Design the lid of a crawler's electronics bay. It also carries two hose valves.

Datum: front face of the front bulkhead, on the centreline. Distances run rearward, then sideways. M3 threads in the bulkheads: 4 mm back at 0 and ±68; 110 mm back at ±40 and ±68. Inserts in the tail: 122 mm back at ±103. A bar bonded underneath takes the valve saddles' M4 screws at 26.1/±51.0 and 38.0/±49.8, and an M5 stud at 44/0.

Fittings stand 90 mm from the centreline as far as 48.2 mm back; behind that, walls stand at 110 mm. The lid should end flush with the tail's curve, 129 mm back. The lid rests on foam squeezed to 2 mm. It must slide out rearward under flanks whose edges are 4.5 mm above its seat.

Snagged hoses pull 540 N rearward or 180 N upward in all. Twenty a year.

The lid has to be thin enough to slide out, yet hold countersunk screws. At 3 mm it leaves 1.5 mm under the flanks, enough to lift it clear of its seat. The M3 countersinks are 1.7 mm deep, so 1.3 mm of straight hole remains below each head. Flush heads give the hoses nothing to catch on.

The outline is 179.4 mm wide at the front and steps out to 219.4 mm at 48.8 mm back. That keeps 0.3 mm from the walls on each side and reaches the two tail inserts. It is 129 mm long.

An upward pull of 180 N is 26 N on average for the seven bulkhead screws. Valve screws and stud pass through plain clearance holes, because the bar below holds their threads or heads.

It is laser-cut 5052 sheet, then drilled and countersunk in a jig. Tumbling breaks the edges before anodising.

The model, in build123d:

```python
"""Deck. x runs rearward and z up. The brief's datum is at x = 66, y = 0, and the lid's underside at z = 126.8."""

import math
from dataclasses import dataclass, replace
from build123d import *

CUT = Mode.SUBTRACT
LEFT, RIGHT = SIDES = (-1, 1)
DOWN = (0, 0, -1)
SUNK = "ISO10642"
TAPPING = "TAPPING"
PITCH = {2: 0.4, 3: 0.5, 4: 0.7, 5: 0.8}
CLEARANCE = {2: 2.4, 2.2: 2.5, 2.9: 3.4, 3: 3.4, 4: 4.5, 5: 5.5}
SINK = 2.24  # countersunk head over thread diameter, ISO 10642


class Via(tuple):
    """A point of an outline that an arc runs through, between its two neighbours."""


@dataclass(frozen=True)
class Bore:
    """A hole from a point on a face. A blind one ends in the drill's point."""
    at: tuple
    along: tuple
    d: float
    depth: float
    blind: bool = False
    ream: bool = False
    sink: float = 0
    tap: float = 0
    pitch: float = 0
    tap_depth: float = 0


def onward(at, along, distance):
    return tuple(a + b * distance for a, b in zip(at, along))


def threaded(at, along, m, tap_depth, depth=None, pitch=None):
    """A tapped hole: through, unless it is drilled to a depth of its own."""
    pitch = pitch or PITCH[m]
    return Bore(at, along, round(m - pitch, 1), depth or tap_depth, bool(depth), tap=m, pitch=pitch, tap_depth=tap_depth)


@dataclass(frozen=True)
class Screws:
    """Like screws: each head's seat and direction, and the thickness that they clamp."""
    standard: str
    m: float
    length: float
    grip: float
    heads: list

    @property
    def bought(self):
        return f"{self.standard} {'' if self.standard == TAPPING else 'M'}{self.m}x{self.length}"

    def on(self, side):
        return replace(self, heads=[(at, way) for at, way in self.heads if at[1] * side > 0])

    def places(self, deeper=0):
        return [Plane(onward(at, way, deeper), z_dir=-Vector(way)).location for at, way in self.heads]

    def clear(self, depth=None):
        sink = round(SINK * self.m, 2) if self.standard == SUNK else 0
        return [Bore(at, way, CLEARANCE[self.m], depth or self.grip, sink=sink) for at, way in self.heads]

    def wells(self, d, depth):
        return [Bore(onward(at, way, -depth), way, d, depth) for at, way in self.heads]

    def tapped(self, through=None):
        full = math.ceil(2 * (self.length - self.grip + 1.5 * PITCH[self.m])) / 2
        deep = None if through else full + math.ceil(5 * PITCH[self.m]) / 2
        return [threaded(onward(at, way, self.grip), way, self.m, through or full, deep) for at, way in self.heads]

    def pilots(self):
        """Holes in plastic, for the screw's own thread or for a heat-set insert."""
        d = round(0.78 * self.m, 1) if self.standard == TAPPING else self.m + 1
        return [Bore(onward(at, way, self.grip), way, d, max(self.length - self.grip, 4) + 1.5) for at, way in self.heads]


def facing(way, spots):
    return [(at, way) for at in spots]


FLANK_IN = 84
FLANK_END = 117
FIN_IN = 110
WALL = 2.5
GAP = 0.3
PLATE_T = 6
PLATE_HIGH = 124.8
PLATE_OUT = FLANK_IN + PLATE_T
SHEET_T = 3
FOAM_GAP = 2
DECK_LOW = PLATE_HIGH + FOAM_GAP
DECK_TOP = DECK_LOW + SHEET_T
BULKHEADS, BULKHEAD_T = (70, 176), 8
BAY_FRONT = BULKHEADS[0] - BULKHEAD_T / 2
DECK_END = 195
DECK_BAR_T = 6
DECK_SCREWS = Screws(SUNK, 3, 10, SHEET_T + FOAM_GAP, facing(DOWN, [(x, y, DECK_TOP) for x, row in zip(BULKHEADS, ((-68, 0, 68), (-68, -40, 40, 68))) for y in row]))
CORNER_SCREWS = Screws(SUNK, 3, 8, SHEET_T, facing(DOWN, [(188, s * 103, DECK_TOP) for s in SIDES]))
VALVE_X, VALVE_Y, VALVE_Z, VALVE_TOE, VALVE_DIP = 102, 50, 146.5, 6, 4
KNOB_X = 110
SADDLES = {s: Pos(VALVE_X, s * VALVE_Y, VALVE_Z) * Rot(0, 0, -s * VALVE_TOE) for s in SIDES}
VALVES = {s: SADDLES[s] * Rot(0, VALVE_DIP, 0) for s in SIDES}
PLUMB = (-math.sin(math.radians(VALVE_DIP)), 0, math.cos(math.radians(VALVE_DIP)))  # square to the deck, as a valve sees it
SADDLE_SCREWS = Screws(SUNK, 4, 16, DECK_BAR_T + SHEET_T, facing(PLUMB, [onward((x, 0, 0), PLUMB, DECK_LOW - DECK_BAR_T - VALVE_Z - x * PLUMB[0]) for x in (-10, 2)]))


def square_to(axis, at):
    """The sketch plane across an axis. Its coordinates are (y, z), (x, z) or (x, y)."""
    return {"X": Plane.YZ.offset(at), "Y": Plane.XZ.offset(-at), "Z": Plane.XY.offset(at)}[axis]


def outline(points):
    """A closed sketch through corners (u, v), rounded corners (u, v, radius) and arcs."""
    count = len(points)
    with BuildSketch(mode=Mode.PRIVATE) as sketch:
        with BuildLine():
            for k, point in enumerate(points):
                after = points[(k + 1) % count]
                if isinstance(point, Via):
                    ThreePointArc(points[k - 1][:2], tuple(point), after[:2])
                elif not isinstance(after, Via):
                    Line(point[:2], after[:2])
        make_face()
        for point in points:
            if len(point) == 3:
                fillet(sketch.vertices().sort_by_distance((*point[:2], 0))[0], point[2])
    return sketch.sketch


def both_ways(half, index=0):
    """An outline from one half, mirrored in its first or second coordinate."""
    return half + [type(p)(-c if k == index else c for k, c in enumerate(p)) for p in reversed(half)]


def push(axis, start, end, sketch, mode):
    extrude(square_to(axis, start) * sketch, end - start, dir=getattr(Axis, axis).direction, mode=mode)


def prism(axis, start, end, points, mode=Mode.ADD):
    push(axis, start, end, outline(points), mode)


def rod(axis, start, end, d, *centres, mode=Mode.ADD):
    with BuildSketch(mode=Mode.PRIVATE) as sketch:
        with Locations(*(centres or [(0, 0)])):
            Circle(d / 2)
    push(axis, start, end, sketch.sketch, mode)


def drill(holes):
    cutters = []
    for hole in holes:
        r = hole.d / 2
        mouth = [(r, 0)]
        if hole.sink:
            mouth = [(hole.sink / 2, 0), (r, hole.sink / 2 - r)]
        if hole.tap:
            mouth = [(hole.tap / 2, 0), (hole.tap / 2, hole.tap_depth)] + [(r, hole.tap_depth)] * hole.blind
        end = [(r, hole.depth)] * (hole.blind or not hole.tap) + [(0, hole.depth + hole.blind * 0.6 * r)]
        if hole.blind and hole.ream:  # the drill goes ahead of the reamer
            end[1:] = [(r - 0.1, hole.depth), (r - 0.1, hole.depth + 0.5), (0, hole.depth + 0.5 + 0.6 * (r - 0.1))]
        section = Face(Wire.make_polygon([(u, 0, v) for u, v in [(0, 0), *mouth, *end]]))
        cutters.append(Plane(hole.at, z_dir=hole.along) * Solid.revolve(section, 360, Axis.Z))
    if cutters:
        add(cutters, mode=CUT)


DECK_HOLES = DECK_SCREWS.clear(SHEET_T) + CORNER_SCREWS.clear()
SADDLE_SPOTS = [tuple((VALVES[s] * place).position) for s in SIDES for place in SADDLE_SCREWS.places()]
drilled = True

narrow, wide, step = PLATE_OUT - GAP, FIN_IN - GAP, FLANK_END - WALL + GAP  # it is narrow under the flanks
with BuildPart() as deck:
    prism("Z", DECK_LOW, DECK_TOP, both_ways([(BAY_FRONT, narrow, 2), (step, narrow, 0.5), (step, wide, 1), (DECK_END, wide, 2)], 1))
    rod("Z", DECK_LOW, DECK_TOP, CLEARANCE[4], *[at[:2] for at in SADDLE_SPOTS], mode=CUT)
    rod("Z", DECK_LOW, DECK_TOP, CLEARANCE[5], (KNOB_X, 0), mode=CUT)
    drill(DECK_HOLES * drilled)

result = deck.part
```
